One leg of a measuring machine's bridge floats over a lapped granite table on this pad, which carries up to 530 N on air at 4 bar with a film of 5 to 9 microns. Taking the table as zero, the pad hangs on a stud with an 8 mm ball centred 11.2 mm up, and an O-ring 7.5 x 1 just above that centre should retain it; the wall that holds the stud starts at 15, and the hollow leg round the pad is 74 mm wide inside. Air comes through an M5 barb with a 4 mm thread and a sealing washer, and is metered by a bought orifice in a holder 3 mm across and 2 long; 200 pads are needed a year.

At 70 mm across, the pad fits the leg with 2 mm each side, and needs a mean pressure of 530 / 3848 = 0.14 MPa, a third of the supply. It is turned from 6061-T6, 12 mm thick, and hard anodised so that it survives touching the stone without air.

The orifice is pressed into the middle of the face until its holder is sunk 0.07 into the pad; flush, the holder would shut the air off from the grooves. From there a cross of V grooves leads to a ring of 54 mm, which spreads the pressure. The grooves are only 0.07 deep: 278 mm of them hold 1.4 mm³, or 1.8 with the recess under the holder, which is 9% of a 5 µm film's 19 mm³, so the pad shouldn't hammer.

A 14 mm boss, 13.5 high, stays under the wall. Its drilled socket, 8.2 wide, ends in the drill's own 118 degree cone, which seats the ball; a groove inside holds the O-ring.

The M5 port enters from the side, on a milled flat that seats the washer, and a 3 mm gallery leads to the orifice.

The model, in CadQuery:

```python
"""Air pad 70."""

import math
import cadquery as cq

PAD_T = 12
PAD_PORT_Z, PORT_FLAT, PORT_L, GALLERY_D, PAD_BOSS = 4.5, 0.6, 6, 3, (14, 13.5)  # the boss: diameter, height
LIFT_PAD = 80
LEG_PAD = 70
SOCKET_D = 8.2
SOCKET_DEPTH = 4.5
RING_GROOVE = (9.4, (11.5, 12.8))
GROOVE_IN, GROOVE_DEPTH = 8, 0.07  # V grooves of 90 degrees: a ring, and a cross from the orifice in the middle
LIFT_BOSS_D = 50
LIFT_RISE = 8
LIFT_GROOVE_DEPTH = 0.1
JEWEL_D = 3
JEWEL_L = 2
PRESS = 0.02  # interference of the orifice's holder in its reamed hole
PITCH = {2: 0.4, 3: 0.5, 4: 0.7, 5: 0.8, 6: 1, 8: 1.25, 10: 1, 14: 1.5, 20: 2.5, 22: 1.5}  # of threads, by diameter; 10, 14 and 22 are fine ones
UP = (0, 0, 1)
LEFT = (-1, 0, 0)
DOWN = (0, 0, -1)


def tan(degrees):
    return math.tan(math.radians(degrees))


def pad_build(d):
    """A pad's boss diameter, the rise of its boss, and the depth of its grooves."""
    return (LIFT_BOSS_D, LIFT_RISE, LIFT_GROOVE_DEPTH) if d == LIFT_PAD else (PAD_BOSS[0], 0, GROOVE_DEPTH)


def turned(profile):
    """Revolves corners (radius, z) about the Z axis."""
    return cq.Workplane("XZ").polyline(profile).close().revolve(360, (0, 0, 0), (0, 1, 0))


def drilled(d, start, way, depth):
    """A drill with its conical point, from start along way (square to Y)."""
    return (
        cq.Workplane(cq.Plane(origin=start, xDir=way, normal=(0, 1, 0)))
        .polyline([(0, 0), (0, d / 2), (depth, d / 2), (depth + d / 2 / tan(59), 0)])
        .close()
        .revolve(360, (0, 0, 0), (1, 0, 0))
    )


def tapped(d, start, way, depth):
    """A blind thread, with the core hole two pitches deeper."""
    thread = cq.Workplane(cq.Plane(origin=start, xDir=(0, 1, 0), normal=way)).circle(d / 2).extrude(depth)
    return thread.union(drilled(d - PITCH[d], start, way, depth + 2 * PITCH[d]))


d = LEG_PAD

# The face is lapped by hand after its coat
boss, rise, groove = pad_build(d)
ring, flat, high = d / 2 - GROOVE_IN, d / 2 - PORT_FLAT, PAD_BOSS[1] + rise


def vee(middle):
    return [(middle - groove, 0), (middle + groove, 0), (middle, groove)]


pad = turned([
    (0, 0), (d / 2 - 0.5, 0), (d / 2, 0.5), (d / 2, PAD_T - 0.5),
    (d / 2 - 0.5, PAD_T), (boss / 2, PAD_T), (boss / 2, high), (0, high),
])
pad = pad.cut(drilled(SOCKET_D, (0, 0, high), DOWN, SOCKET_DEPTH))  # the stud's ball lies in the cone

low, top = RING_GROOVE[1]
pad = pad.cut(
    cq.Workplane("XY", origin=(0, 0, rise + low)).circle(RING_GROOVE[0] / 2).extrude(top - low)
)

pad = pad.cut(turned(vee(ring)))  # spreads the air round the face
for plane in ("YZ", "XZ"):
    pad = pad.cut(cq.Workplane(plane).polyline(vee(0)).close().extrude(ring, both=True))

# seat of the barb's sealing washer
pad = pad.cut(
    cq.Workplane("XY", origin=(flat, 0, 0)).box(d - flat, d, PAD_T, centered=(False, True, False))
)
pad = pad.cut(tapped(5, (flat, 0, PAD_PORT_Z), LEFT, PORT_L))
pad = pad.cut(drilled(GALLERY_D, (flat, 0, PAD_PORT_Z), LEFT, flat - 1))
pad = pad.cut(drilled(JEWEL_D - PRESS, (0, 0, 0), UP, 2 * JEWEL_L))  # reamed for the orifice

result = pad
```
